- Drives a plastic spur gear from a brushed motor; two motors share that gear. Four pinions a year.
- Datum: the motor's front face.
- Shaft: 3.175 mm, ending at 19.5, with a flat 0.4 deep from 8 onward.
- Spur gear: module 0.6, 99 teeth, 20 degrees, acetal, between 7.5 and 13.5. The ratio must be close to 5.8. The motor's slots adjust the distance by 0.6 mm either way from 34.8.
- Screw heads on the mounting plate reach to 4.7; a cover's wall begins at 20.5.
- Speed 4,200 rpm in work; torque 0.05 N m steady and 0.11 at most, both ways.
- It must come off with a hand key so that the motor can be changed.

A ratio of 5.8 with 99 teeth gives 17: 99/17 = 5.82, and 0.6 x (99 + 17)/2 = 34.8 mm between centres. At 0.11 N m the tooth force is only 0.11/0.0051 = 22 N, so C45 needs no hardening against acetal; blackening and oil keep rust away.

The teeth are 7 mm wide against the gear's 6, half a millimetre over at each side, so small errors along the shaft cost no contact. Behind them a hub brings the length to 12 mm, from 7 to 19. It is 8.5 mm across, just below the 8.7 mm root circle, so the hob runs out freely over it.

An M3 set screw in the hub, 9.5 mm from the toothed end, bears on the shaft's flat. The hub's wall gives it 2.6 mm of thread. The bore is 0.02 mm over the shaft: it slides on by hand and still runs true.

The part in build123d (millimetres):

```python
"""Motor pinion. z = 0 is its toothed end, 7 mm in front of the motor's face, and z points away from the motor."""

from math import acos, cos, degrees, pi, radians, sin, tan
from build123d import *

SPUR_MODULE = 0.6
PINION_TEETH = 17
BACKLASH = 0.08
MOTOR_SHAFT = 3.175
PINION_W, PINION_L, PINION_HUB, PINION_SCREW = 7, 12, 8.5, 9.5
ADD = Mode.ADD
CUT = Mode.SUBTRACT
X, Y, Z = Vector(1, 0, 0), Vector(0, 1, 0), Vector(0, 0, 1)
SIDES = (1, -1)


def polar(r, angle):
    return r * cos(radians(angle)), r * sin(radians(angle))


def aim(at, z, x=None):
    """The place whose z axis points along z."""
    return Location(Plane(origin=at, z_dir=z, x_dir=x))


def aims(at, way):
    return [aim(point, way) for point in (at if isinstance(at, list) else [at])]


def cross_hole(d, at, way, length=200):
    with Locations(*aims(at, way)):
        Cylinder(d / 2, length, mode=CUT)


def outline(*corners):
    """A sketch through corners (u, v) or (u, v, radius)."""
    with BuildSketch(mode=Mode.PRIVATE) as sketch:
        Polygon(*[c[:2] for c in corners], align=None)
        for u, v, r in (c for c in corners if len(c) == 3):
            fillet(sketch.vertices().sort_by_distance((u, v, 0))[0], r)
    return sketch.sketch


def slab(sketch, way, span, mode=ADD):
    """A sketch extruded between two coordinates. Its (u, v) are (y, z) along X, (x, z) along Y and (x, y) along Z."""
    plane = Plane.YZ if way is X else Plane.XZ if way is Y else Plane.XY
    extrude(Pos(way * min(span)) * (plane * sketch), abs(span[1] - span[0]), dir=way, mode=mode)


def spun(section, way=Z, mode=ADD):
    """A half section of corners (radius, height) or (radius, height, fillet) revolved about an axis through the origin."""
    plane = Plane((0, 0, 0), x_dir=Y if way is X else X, z_dir=(Y if way is X else X).cross(way))
    revolve(plane * outline(*section), Axis((0, 0, 0), way), mode=mode)


def rod(profile):
    """Revolves the outer profile of a turned piece, closed on its axis."""
    spun([(0, profile[0][1]), *profile, (0, profile[-1][1])])


def plain(d, start, end, edge=0.3):
    """The profile of a plain round with both edges broken."""
    return [(d / 2 - edge, start), (d / 2, start + edge), (d / 2, end - edge), (d / 2 - edge, end)]


def involute(module, teeth, angle, backlash, radius):
    """Half the angle, in degrees, that a tooth covers at a radius."""
    pitch, roll = module * teeth / 2, lambda a: tan(a) - a
    at = acos(min(1, pitch * cos(radians(angle)) / radius))
    return degrees((pi * module / 2 - backlash) / (2 * pitch) + roll(radians(angle)) - roll(at))


def spur_teeth(module, teeth, span):
    """Involute teeth of 20 degrees, one of them on +x."""
    pitch = module * teeth / 2
    root, tip = pitch - 1.25 * module, pitch + module
    flank = [max(root + 0.4 * module, pitch * cos(radians(20))), pitch, tip]
    half = [involute(module, teeth, 20, BACKLASH, r) for r in flank]
    foot = half[0] + degrees(0.15 * module / root)
    pitch_angle = 360 / teeth
    with BuildLine(mode=Mode.PRIVATE) as tooth:
        for side in SIDES:
            Line(polar(root, side * foot), polar(flank[0], side * half[0]))
            ThreePointArc(*[polar(r, side * a) for r, a in zip(flank, half)])
        RadiusArc(polar(tip, half[2]), polar(tip, -half[2]), tip)
        RadiusArc(polar(root, pitch_angle - foot), polar(root, foot), root)
    slab(Face(Wire([Rot(0, 0, k * pitch_angle) * edge for k in range(teeth) for edge in tooth.edges()])), Z, span)


PINION_BORE = MOTOR_SHAFT + 0.02

with BuildPart() as wheel:
    spur_teeth(SPUR_MODULE, PINION_TEETH, (0, PINION_W))
    rod([(PINION_HUB / 2, PINION_W), *plain(PINION_HUB, 0, PINION_L)[2:]])
    cross_hole(PINION_BORE, (0, 0, 0), Z)
    cross_hole(3, (0, 0, PINION_SCREW), X)

result = wheel.part
```
